- Main body of a hand-held air nailer: cylinder, 8.3 bar air store, handle. 8,000 a year.
- Datum: drive axis; x rearward, z up (mm).
- Sleeve: 57 outside, foot z 142, air passing beneath. Sealing ring: 77 outside, resting at z 179. Bumper: floor z 128.
- Cap: face z 257, M5 at x ±29.6, y ±33, pulling 4.5 kN. Control air (5 bore) meets it at x 46.
- Nose: face z 124, M6 at x ±24, y ±22; blade seal 20 across, 4 deep.
- Trigger valve, x 56.25: 18 across to z 213, 12 to z 221; 3 mm cross pins at x 46.75 and 65.75, z 202.1.
- Trigger, 17.8 wide: pin x 50.5, z 195.7. Contact guide, 18 wide: pin x 44.5, z 168.8.
- End plug: 32 across, axis z 226, from x 166, in a bore from x 163; M5 at x 191, y ±20.3, z 219.7.
- Soft grip round the handle; magazine beneath it.

The body is a pressure vessel, a handle and a frame for a dozen seats, and at 8,000 a year one A380 die casting does all three. The hollows draw straight: one core upward, one downward for trigger and nose, one along the handle, which so becomes part of the air store. Round the barrel the wall is mostly 3 mm or more, and about 2 mm at the contact guide's two grooves; even there 0.83 MPa × 37 mm / 2 mm is only 15 MPa, so casting, not pressure, sets it.

The sleeve stands on four bosses, and air passes between them under its foot. The same bosses take the nose screws. Cap threads are 14 mm deep, since each screw carries about 1.1 kN in soft metal. Deck, nose face, plug bore, ring seat and valve bores are machined, with 0.5 mm of stock on the two end faces. The control passage is drilled down from the deck, from a cored flat that gives the drill a square start. The outside is powder coated.

The part in FreeCAD (millimetres):

```python
"""Housing."""

import FreeCAD as App
import Part
from FreeCAD import Vector
from math import atan, atan2, copysign, cos, degrees, radians, sin, tan

SIDES = (-1, 1)
FOOT = 124
FLOOR = 128
DECK = 257
STOCK = 0.5  # on machined faces of die castings
CAP_SCREWS = [(sx * 29.6, sy * 33) for sx in SIDES for sy in SIDES]
NOSE_SCREWS = [(sx * 24, sy * 22) for sx in SIDES for sy in SIDES]
SLEEVE_OD = 57
SLEEVE_FOOT = 142
FLANGE_OD = 77
FLANGE_Z = 179
BLADE_SEAL = 20
PILOT_X = 46
PILOT_D = 5
PILOT_START = 242.5
PILOT_END = 208.5
PILOT_WELL = [(x, y, 2.5) for x, y in ((43.4, -9), (49.8, -9), (49.8, 9), (43.4, 9))]
TRIGGER_PIN = (50.5, 195.7)
BLOCK_PIN = (44.5, 168.8)
PIN_SINK = 5
TRIGGER_STOP = 202.7
BLOCK_LUG = 6  # radius of the guide block's lugs round their pin
SLOT_W, SLOT_FRONT, SLOT_RELIEF, SLOT_ROOF, EAR, BOSS = 18.4, 41.5, 0.6, 201.8, 16.5, 13
VALVE_X = 56.25
SPOOL_STEP = 213
SPOOL_BOSS = 221
SPOOL_D = 18
SPOOL_NECK = 12
VALVE_PINS = [(VALVE_X + s * 9.5, 202.1) for s in SIDES]
SUNK_PINS = [(VALVE_PINS[1], BOSS), (BLOCK_PIN, EAR)]
HANDLE_Z = 226
HANDLE_END = 191
PLUG_BORE = 32
PLUG_BORE_X = 163
PLUG_SCREWS = [(s * 20.3, 219.7) for s in SIDES]
BLOCK_TOP = 178
ANGLE = 30
MAG_Z = 95
COS, SIN = cos(radians(ANGLE)), sin(radians(ANGLE))
BODY = [(FOOT - STOCK, -37.3, 36.4, 36.5, 2.7, 2.7), (151, -41.5, 38.5, 39, 2.25, 2.3), (188, -46, 42, 42.3, 2, 2.1), (223, -50, 43.5, 43.3, 2, 2.1), (DECK + STOCK, -52, 44, 43.6, 2, 2.1)]
COLLAR = [(195, -49, 41, 43, 2.3, 2.9), (232, -52.6, 42.8, 44.2, 2.4, 3.15), (DECK + STOCK, -53.7, 43.4, 44.6, 2.4, 3.2)]
RETURN_ROOM = [(FLOOR, -34, 33, 33.3, 2.6, 2.6), (151, -36.2, 35, 35.3, 2.15, 2.15), (FLANGE_Z, -37.2, 37.2, 37.2, 2, 2)]
RESERVOIR = [(190, -41.5, 39, 39, 2, 2.05), (223, -45.5, 39.7, 39.7, 2.05, 2.3), (DECK + STOCK, -48, 40.4, 40.4, 2.1, 2.5)]
CAP_BOSS = [(189, 11.2), (223.5, 10), (DECK + 1, 8.8)]  # z and diameter of the bosses under the cap screws
HANDLE = [(40, 204, 241.8, 15.8, 3, 2.8), (66, 204, 242.4, 15.8, 3, 2.7), (94, 204.4, 244.6, 15.6, 2.4, 2.4), (124, 204.6, 246.4, 16.2, 2.1, 2.3), (148, 204, 246.6, 17.2, 2, 2.3), (170, 202, 246.6, 19.3, 2, 2.3)]
HEEL = [(168.5, 190, 247.1, 19.8, 1.7, 2.3), (171.5, 191, 246.9, 23.5, 1.7, 2.2), (174.5, 192, 246.7, 25.5, 1.7, 2.1), (208, 200, 244.6, 25.5, 2.3, 2.1)]
HANDLE_ROOM = [(34, 213, 238.3, 11.2, 2.6, 2.6), (80, 212.2, 239.6, 12, 2.3, 2.3), (130, 211.3, 240.7, 13.2, 2.05, 2.05), (PLUG_BORE_X, 210.6, 241.4, 15.4, 2, 2)]
SEAM = [(173.5, 249), (HANDLE_END, 218), (HANDLE_END, 180)]


def mag(x, depth):
    """The layout point at x that lies so deep under the magazine's top edge."""
    return x, MAG_Z + (x * SIN - depth) / COS


def corners(points, inset=0):
    """Centre, start, middle and end of the round at each corner, the outline drawn in by the inset."""
    if sum(a[0] * b[1] - b[0] * a[1] for a, b in zip(points, points[1:] + points[:1])) < 0:
        points = points[::-1]
    rounds = []
    for before, p, after in zip(points[-1:] + points[:-1], points, points[1:] + points[:1]):
        at = Vector(p[0], p[1], 0)
        way_in = (at - Vector(before[0], before[1], 0)).normalize()
        way_out = (Vector(after[0], after[1], 0) - at).normalize()
        n_in, n_out = Vector(-way_in.y, way_in.x, 0), Vector(-way_out.y, way_out.x, 0)
        r = copysign(p[2], way_in.cross(way_out).z) if len(p) > 2 else inset
        centre = at + (n_in + n_out) * (r / (1 + n_in.dot(n_out)))
        rounds.append((centre, *[centre + n * (inset - r) for n in (n_in, (n_in + n_out).normalize(), n_out)]))
    return rounds


def outline(rounds):
    """A face through rounded corners."""
    edges = []
    for previous, (_, start, middle, end) in zip(rounds[-1:] + rounds[:-1], rounds):
        edges.append(Part.LineSegment(previous[3], start).toShape())
        if (end - start).Length > 1e-6:
            edges.append(Part.Arc(start, middle, end).toShape())
    return Part.Face(Part.Wire(edges))


def box(u0, v0, u1, v1, *radius):
    return [(u0, v0, *radius), (u1, v0, *radius), (u1, v1, *radius), (u0, v1, *radius)]


def drafted(points, height, taper):
    """The outline drawn up with flat sides and conical corners."""
    low, high = corners(points), corners(points, abs(height) * tan(radians(taper)))
    up = Vector(0, 0, height)
    faces = [outline(low), outline(high).translated(up)]
    for i, (centre, start, _, end) in enumerate(low):
        side = [low[i - 1][3], start, high[i][1] + up, high[i - 1][3] + up, low[i - 1][3]]
        faces.append(Part.Face(Part.makePolygon(side)))
        if (end - start).Length > 1e-6:
            a, b = start - centre, end - centre
            edge = Part.LineSegment(start, high[i][1] + up).toShape()
            faces.append(edge.revolve(centre, a.cross(b), degrees(a.getAngle(b))))
    skin = Part.Compound(faces)
    skin.sewShape()
    return Part.makeSolid(skin.Shells[0])


def prism(points, plane, start, end, taper=0):
    """The outline extruded from start to end along the plane's normal, narrowing by the draft.

    A third number in a point rounds that corner.
    """
    height = end - start
    if taper:
        solid = drafted(points, height, taper)
    else:
        solid = outline(corners(points)).extrude(Vector(0, 0, height))
    solid.Placement = plane * App.Placement(Vector(0, 0, start), App.Rotation())
    return solid


def slab(points, y0, y1, taper=0):
    """A side outline (x, z), true at y0."""
    return prism(points, App.Placement(Vector(0, 0, 0), App.Rotation(Vector(1, 0, 0), 90)), -y0, -y1, taper)


def both(points, half, taper=1):
    """A side outline drafted both ways from the middle plane."""
    return slab(points, 0, -half, taper).fuse(slab(points, 0, half, taper))


def plan(points, z0, z1, taper=0):
    """A plan outline (x, y), true at z0."""
    return prism(points, App.Placement(), z0, z1, taper)


def turned(profile):
    """A profile (radius, z) revolved about Z."""
    points = [Vector(0, r, z) for r, z in profile]
    return Part.Face(Part.makePolygon(points + points[:1])).revolve(Vector(0, 0, 0), Vector(0, 0, 1), 360)


def rod(start, end, d, d_end=None):
    start = Vector(start)
    way = Vector(end) - start
    if d_end:
        return Part.makeCone(d / 2, d_end / 2, way.Length, start, way)
    return Part.makeCylinder(d / 2, way.Length, start, way)


def cross(at, y0, y1, d, d_end=None):
    """A round along Y at (x, z)."""
    return rod((at[0], y0, at[1]), (at[0], y1, at[1]), d, d_end)


def upright(at, z0, z1, d, d_end=None):
    """A round along Z at (x, y)."""
    return rod((*at, z0), (*at, z1), d, d_end)


def outward(shape, at):
    """The shape placed at (x, y) with its x axis pointing away from the drive axis."""
    turn = degrees(atan2(at[1], at[0]))
    return shape.rotated(Vector(0, 0, 0), Vector(0, 0, 1), turn).translated(Vector(at[0], at[1], 0))


def spline(points, way_in, way_out):
    """A cubic through points at even steps of its parameter, with the given derivatives at its ends."""
    last = len(points) - 1
    poles = [points[0], points[0] + way_in * (1 / 3), *points[1:-1], points[-1] - way_out * (1 / 3), points[-1]]
    for _ in range(40):  # settles the inner poles
        for i in range(1, last):
            before = 1 / 4 if i == 1 else 1 / 6
            after = 1 / 4 if i == last - 1 else 1 / 6
            poles[i + 1] = (points[i] - poles[i] * before - poles[i + 2] * after) * (1 / (1 - before - after))
    curve = Part.BSplineCurve()
    curve.buildFromPolesMultsKnots(poles, [4] + [1] * (last - 1) + [4], [float(i) for i in range(last + 1)], False, 3)
    return curve.toShape()


def section(row, along="Z", grow=0):
    """A smooth oval round the drive axis, or round the handle's axis."""
    at, low, high, half, *fullness = row
    middle, points = (0 if along == "Z" else HANDLE_Z), []
    for step in range(24):
        c, s = -sin(radians(15 * step)), cos(radians(15 * step))
        n = fullness[c > 0]
        r = (abs(c) ** n + abs(s) ** n) ** (-1 / n)
        a, y = middle + r * c * (grow + (high - middle if c > 0 else middle - low)), r * s * (half + grow)
        points.append(Vector(a, y, at) if along == "Z" else Vector(at, y, a))
    ways = [(points[(i + 1) % 24] - points[i - 1]) * 0.5 for i in range(24)]
    return Part.Wire([
        spline([points[i % 24] for i in range(a, a + 7)], ways[a], ways[(a + 6) % 24])
        for a in (2, 8, 14, 20)
    ])


def lofted(rows, along="Z", grow=0, ruled=False):
    return Part.makeLoft([section(row, along, grow) for row in rows], True, ruled, False, 8)


PANEL = App.Placement(Vector(0, -41.2, DECK), App.Rotation(Vector(1, 0, 0), 90 + degrees(atan(0.062))))


def housing_outside():
    shape = lofted(BODY)
    # Collars round the cap screws
    collar = lofted(COLLAR)
    shape = shape.fuse(collar.common(both([(-60, 262), (-16, 262), (-16, 220), (-60, 240.8)], 50)))
    shape = shape.fuse(collar.common(both([(19, 262), (50, 262), (50, 225), (40, 193.5), (19, 203.5)], 50)))
    # Side panels, recessed at the top
    panel = prism([(-22, 25), (24, 25), (24, -121.5), (-22, -101, 20)], PANEL, -4, 8, 35)
    recess = prism([(-15.5, 25), (17.2, 25), (17.2, -32.5), (-15.5, -17, 17)], PANEL, 7, 0, 30)
    label_seat = slab([(-12.1, 236, 2), (15.4, 225, 11), (15.4, 152, 1.5), (-12.1, 164, 13)], -50, -30).cut(lofted(BODY, grow=2.8))
    panel = lofted(BODY, grow=3.2).common(panel).cut(recess).cut(label_seat)
    shape = shape.fuse(panel).fuse(panel.mirror(Vector(0, 0, 0), Vector(0, 1, 0)))
    # Front guard with two pockets
    guard = both([(-60, 223.4), (-37, 223.4, 9), (-35.3, 151.3, 5), (-60, 151.3)], 36, 2)
    for low, high, rear in ((188.4, 217.6, -42), (156, 185.6, -40.6)):
        pocket = [(-65, high), (rear, high, 2.5), (rear + 0.8, low, 2.5), (-65, low)]
        for s in SIDES:
            guard = guard.cut(slab(pocket, s * 30, 0, 1.5))
    shape = shape.fuse(lofted(BODY, grow=2).common(guard))
    # Rear rib, trigger ears and valve boss
    spine = both([(30, DECK + STOCK + 2), (54, DECK + STOCK + 2), (54, 177, 30), (52, 158.6), (39.2, 152.2, 8), (37, 138), (30, 138)], BOSS + 1, 1.5)
    ears = both([(41.8, 207.2, 4), (54.6, 207.2, 2), (54.6, 180), (52.9, 164, 3), (39.6, 164, 4)], EAR, 1.5)
    valve_boss = both([(50, 224), (50, 195), (87.6, 195), (90, 197.4), (86, 206), (86, 224)], BOSS, 1.5)
    valve_boss = valve_boss.common(plan([(40, -14), (80, -14), (92, -6), (92, 6), (80, 14), (40, 14)], 190, 230))
    shape = shape.fuse(spine).fuse(ears).fuse(valve_boss)
    # Handle, its heel and the foot over the magazine
    shape = shape.fuse(lofted(HANDLE, "X")).fuse(lofted(HEEL, "X", ruled=True))
    shape = shape.fuse(both([(150, 210), (150, 199), (157, 193.5), (160.5, 187.5), (180, 199), (180, 210)], 4, 2))
    shape = shape.cut(under_handle())
    return shape.cut(beyond_seam()).cut(plan(box(-60, -50, 60, 50), DECK + STOCK, 270))


def under_handle():
    """Room for the magazine under the handle's heel, drafted away from the parting."""
    points = [mag(150, -0.9), mag(240, -0.9), (240, 160), (150, 160)]
    return slab(points, -38, 0, 1).fuse(slab(points, 38, 0, 1))


def beyond_seam():
    return slab([*SEAM, (240, 180), (240, 249)], -30, 30)


def housing_cores():
    # The hollows as cast, drawn out upward, downward and along the handle
    r = FLANGE_OD / 2  # the flange's seat and its lead-in
    flange_seat = turned([(0, FLANGE_Z), (r - 0.47, FLANGE_Z), (r - 0.27, 187.6), (r + 0.45, RESERVOIR[0][0]), (0, RESERVOIR[0][0])])
    boss = plan([(-7.9, -6.2, 3), (14, -6.2), (14, 6.2), (-7.9, 6.2, 3)], FLOOR - 1, SLEEVE_FOOT + 3.5, 1.7)
    sleeve_seat = upright((0, 0), SLEEVE_FOOT, SLEEVE_FOOT + 4, SLEEVE_OD - 0.5, SLEEVE_OD - 0.2)
    cap_boss = Part.makeLoft([Part.Wire([Part.makeCircle(d / 2, Vector(0, 0, z))]) for z, d in CAP_BOSS], True, False, False, 8)
    body = (
        lofted(RETURN_ROOM)
        .fuse(flange_seat)
        .fuse(lofted(RESERVOIR))
        .cut([outward(boss, at).cut(sleeve_seat) for at in NOSE_SCREWS])
        .cut([outward(cap_boss, at) for at in CAP_SCREWS])
        .fuse([upright(at, DECK + STOCK, DECK - 12, 3.9, 3.2) for at in CAP_SCREWS])
        .fuse(plan(PILOT_WELL, DECK + STOCK, PILOT_START, 2))
        .fuse(upright((PILOT_X, 0), PILOT_START, DECK + STOCK, PILOT_D + 0.6, PILOT_D + 1.2))  # lets the drill down past the well's wall to a flat start
        .fuse(upright((PILOT_X, 0), PILOT_START, 219.5, 4.6, 3.4))
    )

    (x, z), r = BLOCK_PIN, BLOCK_LUG + 0.3  # grooves for the guide block's lugs
    lug_way = slab([(x - r - 0.8, FOOT - STOCK), (x - r + 0.1, z + r, BLOCK_LUG), (x, z + r), (x, FOOT - STOCK)], -12, 12)
    lead_in = turned([(0, SLOT_ROOF), (9.9, SLOT_ROOF), (9.7, 203.7), (8.6, 205.2), (0, 205.2)]).translated(Vector(VALVE_X, 0, 0))  # takes the O-ring past the pin holes
    r = SPOOL_NECK / 2  # the upper spool's seat and its lead-in
    neck_seat = turned([(0, SPOOL_STEP), (r + 0.5, SPOOL_STEP), (r - 0.25, SPOOL_STEP + 2), (r - 0.33, SPOOL_BOSS + 0.3), (0, SPOOL_BOSS + 0.3)])
    under = (
        plan(box(SLOT_FRONT, -SLOT_W / 2 - 0.4, 82.4, SLOT_W / 2 + 0.4), 150, SLOT_ROOF, 0.5)
        .fuse(plan(box(SLOT_FRONT - SLOT_RELIEF, -4, 45, 4), 150, 184, 0.5))  # room for the trip lever's toe
        .fuse([lug_way.common(plan(box(30, min(s * 5.7, s * 10), 50, max(s * 5.7, s * 10)), FOOT - STOCK, BLOCK_TOP, 1)) for s in SIDES])
        .fuse(plan(box(68.5, -9.1, 81.9, 9.1), SLOT_ROOF, TRIGGER_STOP, 1))
        .fuse(plan(box(68.7, -6.2, 81.5, 6.2, 2), SLOT_ROOF, 209, 3))
        .fuse([upright((44.2, s * 6.9), SLOT_ROOF, 217.5, 4.2, 3.3) for s in SIDES])
        .fuse(upright((VALVE_X, 0), SLOT_ROOF, SPOOL_STEP, SPOOL_D - 0.5, SPOOL_D - 0.95))
        .fuse(lead_in.common(plan(box(40, -9.1, 70, 9.1), SLOT_ROOF, 206, 1)))
        .fuse(neck_seat.translated(Vector(VALVE_X, 0, 0)))
        .fuse(upright((0, 0), FOOT - STOCK, FLOOR, BLADE_SEAL - 0.5, BLADE_SEAL - 0.95))
        .fuse([upright(at, FOOT - STOCK, FOOT + 14, 4.7, 3.9) for at in NOSE_SCREWS])
    )

    r = PLUG_BORE / 2  # the plug's seat, behind a lead-in that takes its O-ring past the slanted mouth
    plug_seat = turned([(0, PLUG_BORE_X), (r - 0.48, PLUG_BORE_X), (r - 0.26, 172.8), (r + 0.7, 175.8), (r + 1, HANDLE_END + 1), (0, HANDLE_END + 1)])
    plug_seat = plug_seat.rotated(Vector(0, 0, 0), Vector(0, 1, 0), 90).translated(Vector(0, 0, HANDLE_Z))
    # Pockets that thin the heel
    heel_pocket = prism(
        [(-3.5, 199, 1.5), (3.5, 199, 1.5), (17.2, 210.4, 1.5), (14.8, 213.8, 1.5), (5.5, 207.2, 8), (-5.5, 207.2, 8), (-14.8, 213.8, 1.5), (-17.2, 210.4, 1.5)],
        App.Placement(Vector(0, 0, 0), App.Rotation(Vector(1, 1, 1), 120)), HANDLE_END, HANDLE_END - 20.5, 1,
    )
    handle = (
        lofted(HANDLE_ROOM, "X")
        .fuse(plug_seat)
        .cut(slab([(30, 200), (30, SPOOL_BOSS + 0.6), (68, SPOOL_BOSS - 0.2), (76, 200)], -20, 20))
        .cut(plan([(30, -5), (50.1, -4.3, 3), (50.1, 4.3, 3), (30, 5)], 200, 250))
        .fuse([rod((HANDLE_END - deep, y, z), (HANDLE_END, y, z), *d) for y, z in PLUG_SCREWS for deep, *d in ((2, 5.6, 5.8), (12, 3.2, 3.9))])
        .fuse(heel_pocket)
        .fuse([rod((HANDLE_END, s * 20.2, 229), (HANDLE_END - 16, s * 20.2, 229), 4.6, 3.8) for s in SIDES])
    )
    return body, under, handle


def tapped(start, way, d, thread, drill, depth):
    """A blind thread with the tap drill's hole beyond it."""
    start, way = Vector(start), Vector(way)
    return [rod(start, start + way * thread, d), rod(start, start + way * depth, drill)]


def make_housing():
    housing = housing_outside()
    for core in housing_cores():
        housing = housing.cut(core)
    # Machined faces and seats
    housing = housing.cut([plan(box(-60, -50, 60, 50), DECK, 270), plan(box(-60, -50, 60, 50), 110, FOOT)])
    housing = housing.cut([upright((0, 0), FLANGE_Z, 195, FLANGE_OD), upright((0, 0), SLEEVE_FOOT, 150, SLEEVE_OD + 0.1), upright((0, 0), FOOT, FLOOR, BLADE_SEAL)])
    housing = housing.cut([upright((VALVE_X, 0), SLOT_ROOF - 1, SPOOL_STEP, SPOOL_D), upright((VALVE_X, 0), SPOOL_STEP, SPOOL_BOSS + 0.6, SPOOL_NECK)])
    pilot = turned([(0, PILOT_END - 0.9), (PILOT_D / 2, PILOT_END), (PILOT_D / 2, DECK), (0, DECK)])
    housing = housing.cut(pilot.translated(Vector(PILOT_X, 0, 0)))
    housing = housing.cut(rod((PLUG_BORE_X, 0, HANDLE_Z), (HANDLE_END + 1, 0, HANDLE_Z), PLUG_BORE))
    housing = housing.cut([hole for at in CAP_SCREWS for hole in tapped((*at, DECK), (0, 0, -1), 5, 14, 4.2, 17)])
    housing = housing.cut([hole for at in NOSE_SCREWS for hole in tapped((*at, FOOT), (0, 0, 1), 6, 14.5, 5, 16.5)])
    housing = housing.cut([hole for at in PLUG_SCREWS for hole in tapped((HANDLE_END, *at), (-1, 0, 0), 5, 13, 4.2, 15)])
    housing = housing.cut([cross(at, 20, -20, 3) for at in (*VALVE_PINS, BLOCK_PIN)] + [cross(TRIGGER_PIN, 20, -20, 3.1)])
    housing = housing.cut([cross(at, side * y, side * (y - (PIN_SINK - 3) / 2), PIN_SINK, 3) for at, y in SUNK_PINS for side in SIDES])
    return housing.removeSplitter()


result = make_housing()
Part.show(result)
```
